This body closes the top, bottom and back of an indoor switch; end walls shut its ends, a cover 222 mm high inside wraps its front, and four busway hangers each pull on its back with up to 300 N. Measured along from the handle end and up from mid-height, the back passes a 50 x 115 mm jaw shroud at 84.5/0, whose 3 mm key lies 28 mm lower and reaches 8 mm further along, and a 3 mm lever at 4.7/75 to 103; it takes M5 screws at 35.5/±65.5, 133.5/±65.5, 183.5/±65.5, 46.5/0, 122.5/0, 222.5/-69.5, 222.5/-14.5 and 234.5/47.5 (a 13 mm wide earth lug), and 4 mm rivets at 148.5/34.5 and 148.5/48.5. The top, along/forward of the rear face, takes 5 mm fixings at 29.5/57, 202/57, 94.5/16 and 102/87, a 7.88 mm spindle at 103/57 and 3/4 in conduit at 259.5/107; the switch may weigh 7 kg, 2,000 a year.

One sheet folded to a U gives top, back and bottom without a seam, and leaves both ends open for fitting the walls. I use 1.5 mm DC01. The blank is about 0.16 m², so 2 mm sheet would add 0.6 kg to a switch limited to 7 kg.

A turret punch suits 2,000 a year, because it cuts the holes and presses the shallow forms in one setting. The box is then folded, and powder-coated after welding with the earth points masked.

- **Back:** the jaw opening clears the shroud by 0.3 mm a side, and a 4 mm slot beside it admits the key. Two dimples, 0.6 mm high, stand 0.4 mm off the earth lug's flanks and stop it turning under its screw.
- **Top:** an 8.2 mm hole steadies the spindle's upper end. The conduit hole is 28.2 mm, inside a stepped ring and a scored arc. A 3 mm deep rib is pressed inwards near the handle end.

The height of 221 mm leaves the cover 0.5 mm above and below.

The model, in build123d:

```python
"""Box. X runs along from 11.5 at the handle end, Y back to the rear face at 156, and Z up, with mid-height at 112.5."""

from math import radians, tan
from build123d import *

T = 1.5
RIVET_HOLE = 4.2
M5_HOLE = 5.2
SPINDLE_HOLE = 8.2
CLINCH_M5 = 6.4
HEIGHT = 225
LEFT, RIGHT, RIM, BACK, BOTTOM, TOP = 11.5, 319.3, 1.9, 156, 2, 223  # box
MID, REAR, CEILING = HEIGHT / 2, BACK - T, TOP - T
RIB_AT, RIB_L, RIB_W, RIB_DEPTH = (70.5, 52), 58, 7, 3
KNOCKOUT_AT, CONDUIT, RING, RING_STEP = (271, 49), 28.2, 43.7, 0.6  # 3/4 in hole; its shut 1 1/4 in ring is a pressed step
OUTER_RING_AT, OUTER_RING, SCORE, SCORES = (276, 52.5), 53, (8, 0.8), range(-57, 128, 23)  # only scored
DIMPLE_AT, DIMPLE = (36, 124), 4
AXIS = (114.5, 99)  # spindle and blade hinges
POSTS = [(41, 99), (213.5, 99), (106, 140), (113.5, 69)]  # two rivets, two screws
PLAY = 0.4
LEVER_Z = 3.2
WALL = 3
NEUTRAL_X = 237
LINE_FEET = [(x, y) for x in (47, 145) for y in (-65.5, 65.5)]
LOAD_FEET = [(195, y) for y in (-65.5, 65.5)]
NEUTRAL_FEET = [(-3, y) for y in (-27.5, 27.5)]
LUG_W = 13
BINDER_X = 12.5
JAW_X = 96
JAW_PITCH = 28
SHROUD = (50, 115)
JAWS = [(k - 1.5) * JAW_PITCH for k in range(4)]  # neutral first
JAW_FEET = [(-38, 0), (38, 0)]
KEY_Y, KEY_L = -JAW_PITCH, 8  # the neutral's fin reaches into a keyway of the busway's opening
GROUND_LUG_AT, GROUND_SPRING_AT, GROUND_RIVETS = (246, 160), (160, 172), (-11, -25)
REAR_NUTS = ([(x, MID + y) for x, y in LINE_FEET + LOAD_FEET] + [(JAW_X + x, MID + y) for x, y in JAW_FEET]
             + [(NEUTRAL_X + x, MID + JAWS[0] + y) for x, y in NEUTRAL_FEET] + [GROUND_LUG_AT])
LUG_DIMPLES = [(GROUND_LUG_AT[0] + BINDER_X, GROUND_LUG_AT[1] + s * (LUG_W + DIMPLE + 2 * PLAY) / 2) for s in (-1, 1)]
WINDOW, STAB_SLOT, STAB_SLOT_AT = (SHROUD[0] + 0.6, SHROUD[1] + 0.6), (4, 28), (LEFT + T + LEVER_Z, 201.5)
KEYWAY, KEYWAY_AT = (2 * KEY_L + 1, WALL + 1), (JAW_X + SHROUD[0] / 2, MID + KEY_Y)
UP = (Align.CENTER, Align.CENTER, Align.MIN)


def bent(points, t, r=None):
    """The section of a bent sheet, from its centre line and inside radii."""
    at, *corners = map(Vector, points)
    radii = r if isinstance(r, list) else [r or t] * len(corners)
    with BuildSketch() as s:
        with BuildLine():
            for corner, after, inside in zip(corners, corners[1:], radii):
                into, out = (corner - at).normalized(), (after - corner).normalized()
                setback = (inside + t / 2) * tan(radians(into.get_angle(out)) / 2)
                flat = Line(at, corner - into * setback)
                at = corner + out * setback
                TangentArc(flat @ 1, at, tangent=into)
            Line(at, corners[-1])
        trace(line_width=t)
    return s.sketch


low, high, back = BOTTOM + T / 2, TOP - T / 2, BACK - T / 2
with BuildPart() as p:
    with BuildSketch(Plane.YZ.offset(LEFT)):
        add(bent([(RIM, low), (back, low), (back, high), (RIM, high)], T))
    extrude(amount=RIGHT - LEFT)
    for z, mode in ((CEILING, Mode.ADD), (TOP, Mode.SUBTRACT)):  # forms pressed inward
        with BuildSketch(Plane.XY.offset(z)), Locations(RIB_AT):
            SlotOverall(RIB_L + 2 * RIB_DEPTH, RIB_W + 2 * RIB_DEPTH, rotation=90)
        extrude(amount=RIB_DEPTH, dir=(0, 0, -1), taper=45, mode=mode)
        with Locations((*DIMPLE_AT, z - RING_STEP)):
            Cylinder(DIMPLE / 2, RING_STEP, align=UP, mode=mode)
        with Locations((*KNOCKOUT_AT, z - RING_STEP)):
            Cone(RING / 2 - RING_STEP, RING / 2, RING_STEP, align=UP, mode=mode)
    with BuildSketch(Plane.XY.offset(TOP)), Locations(OUTER_RING_AT):
        with Locations([Rot(Z=a) * Pos(OUTER_RING / 2) for a in SCORES]):
            Rectangle(*SCORE, rotation=90)
    extrude(amount=-0.2, mode=Mode.SUBTRACT)
    with BuildSketch(Plane.XY.offset(TOP)):
        for places, d in (([KNOCKOUT_AT], CONDUIT), ([AXIS], SPINDLE_HOLE), (POSTS, M5_HOLE)):
            with Locations(places):
                Circle(d / 2)
    extrude(amount=-2 * T, mode=Mode.SUBTRACT)
    for y, mode in ((REAR, Mode.ADD), (BACK, Mode.SUBTRACT)):  # keep the ground lug from turning
        with BuildSketch(Plane.XZ.offset(-y)), Locations(LUG_DIMPLES):
            Circle(DIMPLE / 2)
        extrude(amount=RING_STEP, mode=mode)
    with BuildSketch(Plane.XZ.offset(-REAR)):
        with Locations(REAR_NUTS):
            Circle(CLINCH_M5 / 2)
        with Locations(GROUND_SPRING_AT), Locations([(0, z) for z in GROUND_RIVETS]):
            Circle(RIVET_HOLE / 2)
        for at, size in (((JAW_X, MID), WINDOW), (KEYWAY_AT, KEYWAY), (STAB_SLOT_AT, STAB_SLOT)):
            with Locations(at):
                Rectangle(*size)
    extrude(amount=-2 * T, mode=Mode.SUBTRACT)

result = p.part
```
